This part closes an opening in a floor robot's side wall, lets out the fan's air and holds the main switch; sizes in mm run outward from the body's axis, sideways from the part's middle and up from the floor. The opening is 59.3 wide at its foot, 58.4 at its top, and 25 to 49.1 high, in a 2.5 thick wall whose outside lies at 173.3 at its foot and leans in by 1 degree; a ledge lies below it at 25, with two low stops whose outer faces are at 169.1. The blower's gasket meets the part round a 13.6 wide, 11 high air opening centred 148.7 out, 14.3 sideways and 39.7 up, blowing 26.5 degrees further to that side; the switch has a head 8.4 wide, 9 high at its cap and 10.8 long, and a 6.8 square neck, and must stay below the skin, fingers must not reach the fan, and 50,000 are needed yearly.

Air and switch share one recess, 33.5 mm wide, 19 mm high and about 11 mm deep, so the switch's head stays below the skin. Its neck passes a 7 mm square hole in the recess's back.

A duct with 1.5 mm walls runs from the blower's gasket to the recess. It widens from 13.6 × 11 to 16.4 × 17.8 mm, nearly twice the area, so the air's mean speed falls to about half. The duct's floor drops at 19 to 29 degrees, too steeply for the air to follow, so the air leaves faster than that near the top. None of it blows back into the body. A vane about 1 mm thick splits the outlet into two gaps of 7.7 mm, too narrow for the standard 12 mm test finger.

The face follows the wall's curve and lean. Behind it a 1.35 mm tongue reaches 2 mm further at the sides and top, inside the wall. The stops stand 0.2 mm behind the tongue, so the part is trapped and needs no screws.

It is moulded in ABS in a tool that opens along the recess, which forms recess and duct without slides.

The model, in CadQuery:

```python
"""Flank insert. Its middle lies on +x. The recess lets out the fan's air and holds the main switch."""

import math
import cadquery as cq

WALL, THIN = 2.5, 2  # large and small mouldings
DRAFT = 1
RIB_DRAFT = 0.6
BODY_R = 172.5
SKIRT = 25
SHOULDER = 72
TOP = 76
BUMPER_R = 177
INSERT_ANGLE, INSERT_HALF, INSERT_TOP = -26.5, 29.5, 49
RECESS_Y, RECESS_Z, RECESS_BACK = (-9.7, 23.8), (28, 47), 162
MAIN_SWITCH_W, MAIN_SWITCH_AT = 8.4, (-0.5, 42)
VENT_Y, VENT_Z, VENT_WALL = (6.8, 23.2), (28.6, 46.4), 1.5  # where the diffuser opens into the recess
FAN_AT = (103, -83.5)
VOLUTE_Z = (33, 47)
VOLUTE_R = (33, 38)
OUTLET_X = 35
OUTLET_Y = 22
VOLUTE_WALL = 1.2
VOLUTE_ROOF = 1.8
GASKET_GAP = 1.45
FAR = 250  # beyond the body


def grown(height, draft=DRAFT):
    """What a drafted wall gains over that height."""
    return height * math.tan(math.radians(draft))


def skin(z, radius=BODY_R):
    """The radius at height z of a wall that has this radius at the shoulder."""
    return radius + grown(SHOULDER - z)


def spread(span, by):
    """A span (low, high), widened at both ends."""
    return span[0] - by, span[1] + by


def across(y, z, x0, x1, draft=0, radius=0):
    """A rectangle over the spans y and z at x0, drawn to x1; it narrows on the way by the draft."""
    way = 1 if x1 > x0 else -1
    plane = cq.Plane(origin=(x0, sum(y) / 2, sum(z) / 2), xDir=(0, way, 0), normal=(way, 0, 0))
    outline = cq.Sketch().rect(y[1] - y[0], z[1] - z[0])
    if radius:
        outline = outline.vertices().fillet(radius).reset()
    return cq.Workplane(plane).placeSketch(outline).extrude(abs(x1 - x0), taper=draft)


def opening(y, z, origin):
    """A rectangular wire over the spans y and z, seen from the origin."""
    return (
        cq.Workplane("YZ", origin=origin)
        .center(sum(y) / 2, sum(z) / 2)
        .rect(y[1] - y[0], z[1] - z[0])
        .val()
    )


def diffuser(wall, reach):
    """Widens from the blower's outlet to the recess."""
    throat_y = (OUTLET_Y + VOLUTE_WALL, VOLUTE_R[1] - VOLUTE_WALL)
    throat_z = (VOLUTE_Z[0] + VOLUTE_WALL, VOLUTE_Z[1] - VOLUTE_ROOF)
    throat = opening(
        spread(throat_y, wall),
        spread(throat_z, wall),
        (FAN_AT[0] + OUTLET_X + GASKET_GAP, FAN_AT[1], 0),
    ).rotate(cq.Vector(0, 0, 0), cq.Vector(0, 0, 1), -INSERT_ANGLE)
    vent = opening(spread(VENT_Y, wall), spread(VENT_Z, wall), (reach, 0, 0))
    return cq.Workplane(obj=cq.Solid.makeLoft([throat, vent], True))


def band(outer, inner, top):
    """A ring between two depths below the skin."""
    return (
        cq.Workplane("XZ")
        .polyline(
            [
                (skin(SKIRT) - inner, SKIRT),
                (skin(SKIRT) - outer, SKIRT),
                (skin(top) - outer, top),
                (skin(top) - inner, top),
            ]
        )
        .close()
        .revolve(360, (0, 0, 0), (0, 1, 0))
    )


def width(half, top):
    """The drafted block that bounds a band."""
    return (
        cq.Workplane("XY", origin=((150 + FAR) / 2, 0, SKIRT - 1))
        .rect(FAR - 150, 2 * half)
        .extrude(top - SKIRT + 1, taper=DRAFT)
    )


flank = band(0, WALL + 0.15, INSERT_TOP).intersect(width(INSERT_HALF, INSERT_TOP))

# tongue behind the shell
flank = flank.union(
    band(WALL + 0.15, WALL + 1.5, INSERT_TOP + THIN).intersect(width(INSERT_HALF + THIN, INSERT_TOP + THIN))
)

# walls of the recess
flank = flank.union(
    across(spread(RECESS_Y, 1.8), spread(RECESS_Z, 1.8), BODY_R, RECESS_BACK - THIN, DRAFT, 0.8 + 1.8).intersect(
        cq.Workplane("XY").circle(BODY_R - WALL).extrude(TOP)
    )
)

# draft of its foot
flank = flank.intersect(across((-TOP, TOP), (SKIRT - 0.07, TOP), RECESS_BACK - 3, BUMPER_R, RIB_DRAFT))

# leads all of the exhaust out of the body
flank = flank.union(diffuser(VENT_WALL, RECESS_BACK))
flank = flank.cut(across(RECESS_Y, RECESS_Z, BODY_R + 1, RECESS_BACK, DRAFT, 0.8))

# its vane keeps fingers out
middle = sum(VENT_Y) / 2
vane = across(
    spread((middle, middle), 1.4 / 2),
    spread((sum(VENT_Z) / 2, sum(VENT_Z) / 2), TOP / 2),
    140,
    RECESS_BACK + 1,
    RIB_DRAFT,
)
flank = flank.cut(diffuser(0, RECESS_BACK).cut(vane))

# main switch
switch_y, switch_z = (spread((at, at), (MAIN_SWITCH_W - 1.4) / 2) for at in MAIN_SWITCH_AT)
flank = flank.cut(across(switch_y, switch_z, RECESS_BACK - THIN, BODY_R))

result = flank
```
